The hood shields a ball launcher's moving deflector from hands and returned balls. Measure from the point where the wheels grip the ball: ahead along the throw, height square to it, and aside from the centre.

- It hangs under a flat plate at height 42 by four M3 screws, 53 and 60 ahead, 14.5 to each side.
- Two vanes swing inside it. They reach 34.5 aside and 84 ahead, and their rear edges stand 45 ahead. They turn on a hub 10 mm across, centred 44 ahead, which rises to height 42.4.
- A link rod with a nut 6.4 across its corners rises through the top on the centre line, 84.5 to 86.5 ahead.
- Wheel guards beside it reach 54 ahead at heights above 25.
- The 40 mm ball leaves forward, up to 20° aside and 13° to 60° below the throw's line.

It is in plain view of the player. 1,000 a year.

The ball always leaves below the throw's line, so the hood can be a roof with two cheeks, open below and in front. A band across the front, down to height 25, ties the cheeks together above the ball.

It is moulded in ABS, 79 mm wide at the roof with 3 mm walls. At the throw's height the inside is 37 mm from the centre, 2.5 mm clear of the vanes.

The cheeks' rear edges stand at 57 to 58.3 mm beside the guards, then run back to about 39 lower down, which covers the lower part of the vanes' rear edges while these stand straight. A 40 mm wide tail on the roof reaches back past the rear screws. The rod and its nut pass an 8 x 12 mm slot.

Walls have 0.7° of draft. Below the band the front edges lean 3°, because the mould's halves shut on each other there and would gall if steeper. They also shut along the cheeks' rear edges, which is why the top of these edges stands 58.3 mm ahead: at 58 they would lean only 2.4° between heights 42 and 18. Inside corners have only 1 mm radius, to keep sink marks off the visible faces; a faint one may still show beside the band.

CAD program (CadQuery, mm):

```python
"""Hood."""

from math import radians, tan
import cadquery as cq

SHUT_OFF = 3  # the lean of edges along which a mould's halves shut on each other
DECK = 42  # top of the hood's roof
HOOD_W, HOOD_WALL, HOOD_DRAFT, HOOD_FRONT, HOOD_BAND, HOOD_LOW = 79, 3, 0.7, 97, 25, -28
HOOD_REAR = (58.3, DECK), (57, 18), (40, -6), (39, -25)  # the cheek's rear edge, clear of the guards; it leans at least SHUT_OFF
HOOD_CHIN, HOOD_NOSE_Z = ((60, HOOD_LOW), (84, HOOD_LOW)), -2.5
HOOD_BROW = HOOD_FRONT + (DECK - HOOD_BAND) * tan(radians(HOOD_DRAFT)), HOOD_BAND
HOOD_NOSE = HOOD_BROW[0] + (HOOD_BAND - HOOD_NOSE_Z) * tan(radians(SHUT_OFF)), HOOD_NOSE_Z  # below the band the cheek's front edge leans forward
HOOD_TAIL, HOOD_TAIL_W, BAND_STEP = 49.5, 40, 0.6  # the band stands a little behind the cheeks' edges
HOOD_ROOT_R = 1  # inside corners, kept small against sink marks on the outer faces
HOOD_SCREWS = [(a, s * 14.5) for a in (53, 60) for s in (1, -1)]
ROD_SLOT_AT, ROD_SLOT = 85, (12, 8)


def hood_body():
    """The hood's outside, solid, without the tail of its roof."""
    splay = (DECK - HOOD_LOW) * tan(radians(HOOD_DRAFT))
    body = (
        cq.Workplane("YZ")
        .polyline([(-HOOD_W / 2 - splay, HOOD_LOW), (HOOD_W / 2 + splay, HOOD_LOW), (HOOD_W / 2, DECK), (-HOOD_W / 2, DECK)])
        .close()
        .extrude(2 * HOOD_FRONT)
    )
    side = (
        cq.Workplane("XZ")
        .polyline([*HOOD_REAR, *HOOD_CHIN, HOOD_NOSE, HOOD_BROW, (HOOD_FRONT, DECK)])
        .close()
        .extrude(HOOD_W, both=True)
    )
    recess = (
        cq.Workplane("YX", origin=(HOOD_FRONT - BAND_STEP + HOOD_WALL, 0, DECK))
        .rect(HOOD_W - 2 * HOOD_WALL, 2 * HOOD_WALL)
        .extrude(DECK - HOOD_BAND, taper=HOOD_DRAFT)
    )
    return body.intersect(side).cut(recess)


def hood_tail():
    return (
        cq.Workplane("XY", origin=(HOOD_TAIL, 0, DECK - HOOD_WALL))
        .box(12, HOOD_TAIL_W, HOOD_WALL, centered=(False, True, False))
        .edges("|Z and <X")
        .fillet(2)
    )


slope = tan(radians(HOOD_DRAFT))
inside = lambda z: HOOD_W / 2 - HOOD_WALL + (DECK - z) * slope
band = lambda z: HOOD_FRONT - BAND_STEP - HOOD_WALL + (DECK - z) * slope
roof, low = DECK - HOOD_WALL, HOOD_LOW - 1

# the band across the front
front = (
    cq.Workplane("XZ")
    .polyline([(band(HOOD_BAND), HOOD_BAND), (2 * HOOD_FRONT, HOOD_BAND), (2 * HOOD_FRONT, DECK), (band(DECK), DECK)])
    .close()
    .extrude(HOOD_W, both=True)
)
cavity = (
    cq.Workplane("YZ")
    .polyline([(-inside(low), low), (inside(low), low), (inside(roof), roof), (-inside(roof), roof)])
    .close()
    .extrude(2 * HOOD_FRONT)
    .cut(front)
)
hood = (
    hood_body()
    .cut(cavity)
    .edges(cq.selectors.BoxSelector((HOOD_REAR[0][0], -HOOD_W, HOOD_BAND + 1), (band(HOOD_BAND), HOOD_W, roof + 0.1)))
    .fillet(HOOD_ROOT_R)
    .union(hood_tail())
)

rod_slot = cq.Workplane("XY", origin=(ROD_SLOT_AT, 0, roof)).slot2D(*ROD_SLOT).extrude(HOOD_WALL)
screws = cq.Workplane("XY", origin=(0, 0, roof)).pushPoints(HOOD_SCREWS).circle(3.3 / 2).extrude(HOOD_WALL)

result = hood.cut(rod_slot).cut(screws)
```
